Design the flat backbone of a 2 inch quadcopter. Datum: its centre, x left, y rearward; all screws are M2.

- Motors hang below at (±37, ±29), screws on a 9 mm circle; a 1.5 mm shaft end stands 0.4 proud in the middle. Each pushes up with 2 N.
- Support posts: (±26.6, 0), (±14.5, −51.7), (0, 34.7).
- A soft bumper sits on each of the two nose posts. A tip of this part must reach into its pocket, which ends 1.6 wide at (±12.6, −59.5), to keep it from turning.
- Electronics hang from (±18.03, 0) and (0, ±18.03). A battery lies above these heads on a 1.3 mm pad, under a 10 mm strap.
- A USB socket and a button look up on the centreline, within 14 mm of the centre.
- A camera cover, 23.6 wide, slides in from the front, with 2.9 mm grooves and screws at (±13.7, −35.2). It presses down 25 N a side at y −48.6.
- A rubber buffer at (0, −26.2) has a 1.4 stem, a 2.0 head and grips 0.9 mm.
- A battery plug at (0, 40.9), 10.2 wide, has a waist 9.2 wide and 2.9 high. Plugging in presses it down with 30 N.

We need 10,000 a year, hold no carbon sheet, and want no mould or die for this part.

Everything bolts to one plane, so a routed sheet does the job without tooling. Phenolic laminate is the stiff sheet we can cut. At 2.5 thick it leaves 0.4 in the cover's grooves and the plug's waist for paint and scatter.

Windows take out what carries no load. Each motor keeps two struts. The narrowest is 3.2 wide, 27 mm from a rear motor. If it took all 2 N, it would see 54 / 3.33 = 16 MPa.

Two prongs, 24 apart, run forward along the cover to the nose posts and 7.5 past them, where their tips keep the bumpers from turning. At the tail a fork 9.4 wide enters the plug's waist.

The four centre screws sit in counterbores 0.9 deep. Their 1.4 heads then stand 0.5 proud, below the pad's top. The buffer's head sinks into a 2.0 counterbore over a 1.2 hole.

Strap slots are 11.8 long, 2.4 wide at the ends and 5.8 in the middle. Two openings in a figure eight show the socket and the button. No inside corner is under 0.8 radius, so a 1.6 cutter reaches them all. The top edges of the outline and the windows are bevelled 0.3. The fork's inner edges stay sharp, as its slot is cut after the bevel: the plug laps them by 0.4 a side, so a bevel would leave only 0.1 of flat to take the 30 N, and the side play of 0.1 can use that up. Sharp, they keep at least 0.3 under the plug.

The part in CadQuery (millimetres):

```python
"""Top plate."""

import cadquery as cq
from math import acos, cos, radians, sin, sqrt, tan

MOTOR_X, MOTOR_Y = 37, 29
ROTORS = {  # name: side, end, hand (1 anticlockwise from above), direction of the first blade
    "front left": (1, -1, -1, 96),
    "front right": (-1, -1, 1, 95),
    "rear right": (-1, 1, -1, 95),
    "rear left": (1, 1, 1, 93),
}
M2_CLEAR = 2.2
SINK_D = 4  # counterbore for a button head
PLATE_T = 2.5
STACK_PITCH = 25.5  # standard whoop board pattern, turned 45 degrees
STACK_R = STACK_PITCH / sqrt(2)
STACK = [(STACK_R, 0), (0, STACK_R), (-STACK_R, 0), (0, -STACK_R)]
MOTOR_PCD, MOTOR_RELIEF = 9, 4.2  # standard 9 mm motor foot
MOTOR_HOLES = [(MOTOR_PCD / 2, 0), (0, MOTOR_PCD / 2), (-MOTOR_PCD / 2, 0), (0, -MOTOR_PCD / 2)]
SIDE_POST, NOSE_POST, TAIL_POST = (26.6, 0), (14.5, -51.7), (0, 34.7)
HOOD_SCREW, BUFFER_AT = (13.7, -35.2), (0, -26.2)
BUFFER_SINK_D, BUFFER_SINK, BUFFER_HOLE = 2, 1.5, 1.2  # the buffer's head lies sunk in the plate
STACK_SINK, PLATE_BEVEL = 0.9, 0.3
STRAP_SLOT = (12.4, 14.8, 5.9)  # inner x, outer x and half length of the straight part, for a 10 mm strap
LOBE_R, LOBE_W, LOBE_ROOT = 7, 1.8, 3.5  # the motor pad's three lobes
INSIDE_R = 0.8
FORK_HALF = 4.7  # the tail fork stands in the waist of the battery plug
PLATE_NOSE = [(3.4, -29.4, 1), (12, -38, 1), (12, -59.2, 0.5), (13.2, -59.2, 0.8), (17.2, -52.6, 2), (17.2, -49.6, 2), (33, -33.8, 1.5)]
PLATE_WAIST = [(33.4, -22.4, 2), (25.8, -14.4, 2), (25.8, -3.6, 1), (29.2, -1.6, 1.5), (29.2, 0.8, 1.5), (21.8, 7.8, 2), (34.6, 21.6, 2)]
PLATE_TAIL = [(32.6, 30.8, 1.5), (8.8, 36.6, 2.5), (8.8, 45.4, 0.6)]
FORK_SLOT = [(FORK_HALF, 37.5, INSIDE_R), (FORK_HALF, 43.6, 1), (7.25, 46.3)]  # left half; its top edges stay sharp, as the plug bears on them
PLATE_WINDOWS = [  # left half; (x, y, corner radius)
    [(15.6, -9.6, 1), (15.6, -46, 1), (30, -31.4, 2.5), (30, -24.8, 2.5)],
    [(2.6, -19.6, 1), (2.6, -23.8, 1.5), (12.6, -33.8, INSIDE_R), (12.6, -9.6, INSIDE_R)],
    [(18, -5.4, INSIDE_R), (23.2, -10.6, INSIDE_R), (23.2, -0.4, INSIDE_R)],
    [(8.8, 0, 1), *((STRAP_SLOT[k], end * STRAP_SLOT[2], INSIDE_R) for k, end in ((0, -1), (1, -1), (1, 1), (0, 1)))],
    [(8.6, 33.4, 1.5), (8.6, 14.6, 2), (14.8, 8, 1.2), (31.6, 27.2, 1.4)],
    [(2.7, 18.2, 1.5), (5.9, 18.2, 1.5), (5.9, 33.8, 1.5), (2.7, 33.8, 1.5)],
]
EYE = [(3, 1.8), (7.6, 6.4), (7.6, 9.8), (3, 14.4)]  # half of one opening of the figure eight


def polar(centre, r, angle):
    return centre[0] + r * cos(radians(angle)), centre[1] + r * sin(radians(angle))


def both_sides(half):
    """An outline that is symmetric about x = 0, from its left half."""
    return [*half, *((-p[0], *p[1:]) for p in reversed(half) if p[0])]


def mirrored(points):
    return [(-p[0], *p[1:]) for p in reversed(points)]


def contours(*outlines):
    """Closed polygons whose corners (x, y, radius) are rounded."""
    sketch = cq.Workplane("XY")
    for corners in outlines:
        for k, corner in enumerate(corners):
            before, after = corners[k - 1], corners[(k + 1) % len(corners)]
            p, r = cq.Vector(*corner[:2]), corner[2] if len(corner) > 2 else 0
            u, v = (cq.Vector(*before[:2]) - p).normalized(), (cq.Vector(*after[:2]) - p).normalized()
            half = acos(u.dot(v)) / 2
            start = p + u * (r / tan(half))
            sketch = sketch.lineTo(start.x, start.y) if k else sketch.moveTo(start.x, start.y)
            if r:
                middle = p + (u + v).normalized() * (r / sin(half) - r)
                sketch = sketch.threePointArc(middle, p + v * (r / tan(half)))
        sketch = sketch.close()
    return sketch


def lobes(end, angles):
    """The corners of a motor pad's lobes, with a hollow between each two."""
    corners = []
    for k, angle in enumerate(angles):
        turn = lambda x, y, r: (*polar(polar((MOTOR_X, end * MOTOR_Y), x, angle), y, angle + 90), r)
        corners += [turn(LOBE_ROOT, -LOBE_ROOT, 3)] * (k > 0) + [turn(LOBE_R, -LOBE_W, 1.2), turn(LOBE_R, LOBE_W, 1.2)]
    return corners


def eyes(r):
    return [[(x, end * y, r) for x, y in both_sides(EYE)] for end in (1, -1)]


PLATE_OUTLINE = both_sides([*PLATE_NOSE, *lobes(-1, (-90, 0, 90)), *PLATE_WAIST, *lobes(1, (-90, 0, 90))[1:], *PLATE_TAIL])
PLATE_OPENINGS = [*PLATE_WINDOWS, *map(mirrored, PLATE_WINDOWS)]
MOTORS = [(s * MOTOR_X, e * MOTOR_Y) for s, e, _, _ in ROTORS.values()]
MOTOR_SCREWS = [(x + dx, y + dy) for x, y in MOTORS for dx, dy in MOTOR_HOLES]
POSTS = [*both_sides([SIDE_POST]), *both_sides([NOSE_POST]), TAIL_POST]
HOOD_SCREWS = both_sides([HOOD_SCREW])

plate = (
    contours(PLATE_OUTLINE)
    .extrude(PLATE_T)
    .cut(contours(*PLATE_OPENINGS).extrude(PLATE_T))
    .faces(">Z")
    .edges()
    .chamfer(PLATE_BEVEL)
    .cut(contours(*eyes(1), both_sides(FORK_SLOT)).extrude(PLATE_T))  # after the bevel
)
plate = (
    plate.faces(">Z")
    .workplane(origin=(0, 0, PLATE_T))
    .pushPoints([*MOTOR_SCREWS, *POSTS, *HOOD_SCREWS])
    .hole(M2_CLEAR)
    .pushPoints(MOTORS)
    .hole(MOTOR_RELIEF)
    .pushPoints([BUFFER_AT])
    .cboreHole(BUFFER_HOLE, BUFFER_SINK_D, BUFFER_SINK)
    .pushPoints(STACK)
    .cboreHole(M2_CLEAR, SINK_D, STACK_SINK)
)

result = plate
```
